Two of these close the ends of a hinge in a hand-held eyelash curler, one on each side. Each supports one end of the hinge pin, keeps it from sliding out and covers it.

- The pin is 2 mm in diameter and 10 mm long.
- It passes through two ears whose outer faces are 9.6 mm apart. Each ear is about 1.8 mm thick, rounded to 4 mm radius about the pin, with a 4.2 mm hole.
- The moving handle turns directly inside the ears, so nothing may stand out of their inner faces.
- A hard squeeze puts up to 50 N across the pin, shared by both ends.
- Fingers brush the outside, which is in plain view. The ears are ABS.
- 400,000 a year, two for each curler.

The pin is 0.4 mm longer than the ears are wide, so each cap needs a pocket that reaches past the ear's face. The 2.1 mm bore runs 0.3 mm into the head, which leaves the pin 0.2 mm of end play and 0.9 mm of plastic over it.

The spigot is 4.1 mm in diameter for the 4.2 mm hole and 1.5 mm long. It ends about 0.3 mm short of the ear's inner face, so glue squeezed along it is trapped there and stays off the moving handle.

Half of 50 N on the 2 × 1.7 mm of bore that the pin fills is about 7.4 MPa, low for ABS. Using the ears' own material also makes gluing simple.

The head is 6.2 mm across and 1.2 mm high, with a 0.7 mm rounded edge for the fingers. The caps are moulded many at a time, parted and gated under the head where the mark is hidden.

The part in CadQuery (millimetres):

```python
"""Pivot cap."""

import cadquery as cq

FAR = 80  # cutters run this far
PLAY = 0.2
GAP = 0.1
EDGE_R = 0.7
HUB_W = 9.6
CAP, CAP_H = 6.2, 1.2
PIVOT_PIN = (2, 10)
SPIGOT = 4.2
SPIGOT_L = 1.5

pin_hole = (
    cq.Workplane("XY", origin=(0, 0, (PIVOT_PIN[1] + PLAY - HUB_W) / 2))
    .circle((PIVOT_PIN[0] + GAP) / 2)
    .extrude(-FAR)
)

result = (
    cq.Workplane("XY")
    .circle(CAP / 2)
    .extrude(CAP_H)
    .faces(">Z")
    .edges()
    .fillet(EDGE_R)
    .faces("<Z")
    .workplane()
    .circle((SPIGOT - GAP) / 2)
    .extrude(SPIGOT_L)  # a bush for the ISO 2338 pin; it ends short, to trap glue
    .cut(pin_hole)
)
```
